A pivot pin is wanted for the links of an air-operated clamp, 6,000 a year. It passes through a steel piece 19 mm wide and, on either side of it, a steel link 2.5 mm thick. All three have 9 mm holes. Each link needs 0.15 mm of play on both its faces.

DIN 471 circlips, 9 × 1 mm, keep the pin in at both ends; it must come out again with pliers alone.

At the highest air pressure the middle piece pulls one way with 1,996 N and the links share the reaction. The joint rocks through less than 50° at each clamping, and should do so a million times with grease but no seal. Chips and coolant mist get at it, and no coating may flake into the holes.

Wear and coolant decide the material: stainless steel 420 can be hardened and needs no plating that might flake. The pin is turned, grooved, hardened and then ground.

Ground to 8.96 mm, it slides into the 9 mm holes by hand and leaves room for grease. The grooves stand 24.6 mm apart: 19 mm for the middle piece, 5 mm for the links, and 0.6 mm for the four gaps. Each groove is 1.1 mm wide and 8.6 mm across for the 1 mm circlip, with 1.3 mm of pin beyond it. That makes 29.4 mm in all, with 0.5 mm chamfers to lead it in.

If the middle piece loads the pin evenly, the bending moment at mid-length is 998 N × 6.15 mm = 6.1 N m. On an 8.96 mm pin that is 87 MPa, low for hardened steel, so wear governs its life.

The model, in CadQuery:

```python
"""Link pin."""

import cadquery as cq

SLIP = 0.04  # play in the 9 mm holes, taken off the pin
PIN_D = 9
PIN_END = 1.3
PIN_CHAMFER = 0.5
SIDE_PLAY = 0.15
ARM_W = 19
LINK_T = 2.5
CLIP_GROOVE_D, CLIP_GROOVE_W = 8.6, 1.1
LINK_PIN_GRIP = ARM_W + 2 * (LINK_T + 2 * SIDE_PLAY)


def ring_cut(inner_d, outer_d, z, width):
    """The ring that cuts a groove that begins at z."""
    return cq.Workplane("XY", origin=(0, 0, z)).circle(outer_d / 2).circle(inner_d / 2).extrude(width)


def pin_length(grip):
    return grip + 2 * (CLIP_GROOVE_W + PIN_END)


grip = LINK_PIN_GRIP

pin = (
    cq.Workplane("XY")
    .circle((PIN_D - SLIP) / 2)
    .extrude(pin_length(grip) / 2, both=True)
    .faces("<Z or >Z")
    .edges()
    .chamfer(PIN_CHAMFER)
)
for z in (grip / 2, -grip / 2 - CLIP_GROOVE_W):
    pin = pin.cut(ring_cut(CLIP_GROOVE_D, PIN_D, z, CLIP_GROOVE_W))

result = pin
```
